Two folding blades are held between a hub and the piece you're to design, which closes the joint from above. z = 0 on its underside.

The hub's centre block, 31 × 30 mm, touches that face. The blades turn on shoulder screws 64 mm apart, with low-friction washers of 24 mm against your piece. Each screw has a 6 mm shoulder, 16 mm long, and a head 10 mm across and 3 mm high. Its nut must tighten on the shoulder's end, and the nut's seat is at z = -13.8. Four M3 × 25 button-head screws, heads 5.7 mm across, on a 23 mm circle at 45° to the line of the blades, go through to the motor. The motor's threads start at z = -17.3 and are 8 mm deep. The hub has eight 3.4 mm holes on that circle, every 45°.

At 3,300 rpm each blade pulls outward with up to 1.1 kN, shared with the hub, and lifts 42 N. It flies in rain. We make 300 a year.

The cap ties the upper ends of both blade screws together, so it takes about half of each blade's pull. I mill it from 6061-T6 as a plate of 94 × 32 × 4.4 mm with 11 mm corners, and anodise it. Through the screw holes at the centre about 95 mm² remains, so 550 N gives a mean stress of only 6 MPa.

The shoulder screws set the depth of their seats: 16 mm up from the nut's seat at -13.8 is z = 2.2. The 11 mm counterbores stop there, and the nut clamps on the shoulder, not on the blade.

The M3 heads sit in 6 mm counterbores, 2.5 mm deep, with 1.9 mm left beneath. That brings the screws 5.8 mm into the motor. All eight of the hub's holes are repeated, so the propeller can be set on the motor in steps of 45°. The upper edge has a 1.5 mm bevel. Every feature but the underside is cut in one set-up from above.

The part in build123d (millimetres):

```python
"""Propeller cap."""

import math
from build123d import *

CLEAR = {2.2: 2.6, 2.5: 2.9, 2.9: 3.4, 3: 3.4, 4: 4.5}
PROP_PCD = 23
PIVOT_SPAN, HUB_W, HUB_L = 64, 32, 94
HUB_FOOT = 3.5
HUB_PLATE = 4
CAP_T = 4.4
CAP_CHAMFER = 1.5
CAP_SINK_D = 6
BOLT_SINK_D = 11
ROOT_T = 8
WASHER_T = 0.8
BOLT_D = 6
BOLT_SHOULDER = 16
CAP_SINK = 2.5
ROOT_PLAY = 0.2
LOW = (Align.CENTER, Align.CENTER, Align.MIN)
SUB = Mode.SUBTRACT


def sin(angle):
    return math.sin(math.radians(angle))


def cos(angle):
    return math.cos(math.radians(angle))


def polar(r, angle, across=0):
    return r * cos(angle) - across * sin(angle), r * sin(angle) + across * cos(angle)


PLATE_TOP = HUB_FOOT + HUB_PLATE
ROOT_Z = PLATE_TOP + ROOT_PLAY + WASHER_T + ROOT_T / 2
CAP_Z = ROOT_Z + ROOT_T / 2 + WASHER_T
BOLT_SINK = CAP_Z + CAP_T - HUB_FOOT - BOLT_SHOULDER  # the nut tightens on the bolt's shoulder


def posts(places, d, z0, z1, mode=Mode.ADD):
    with Locations(*[(x, y, z0) for x, y in places]):
        Cylinder(d / 2, z1 - z0, align=LOW, mode=mode)


BOLTS = [(-PIVOT_SPAN / 2, 0), (PIVOT_SPAN / 2, 0)]
CAP_HOLES = [polar(PROP_PCD / 2, 45 * i) for i in range(8)]

with BuildPart() as part:
    with BuildSketch():
        RectangleRounded(HUB_L, HUB_W, 11)
    extrude(amount=CAP_T)
    chamfer(part.edges().group_by(Axis.Z)[-1], CAP_CHAMFER)
    posts(CAP_HOLES, CLEAR[3], 0, CAP_T, SUB)
    posts(CAP_HOLES, CAP_SINK_D, CAP_T - CAP_SINK, CAP_T, SUB)
    posts(BOLTS, BOLT_D, 0, CAP_T, SUB)
    posts(BOLTS, BOLT_SINK_D, CAP_T - BOLT_SINK, CAP_T, SUB)

result = part.part
```
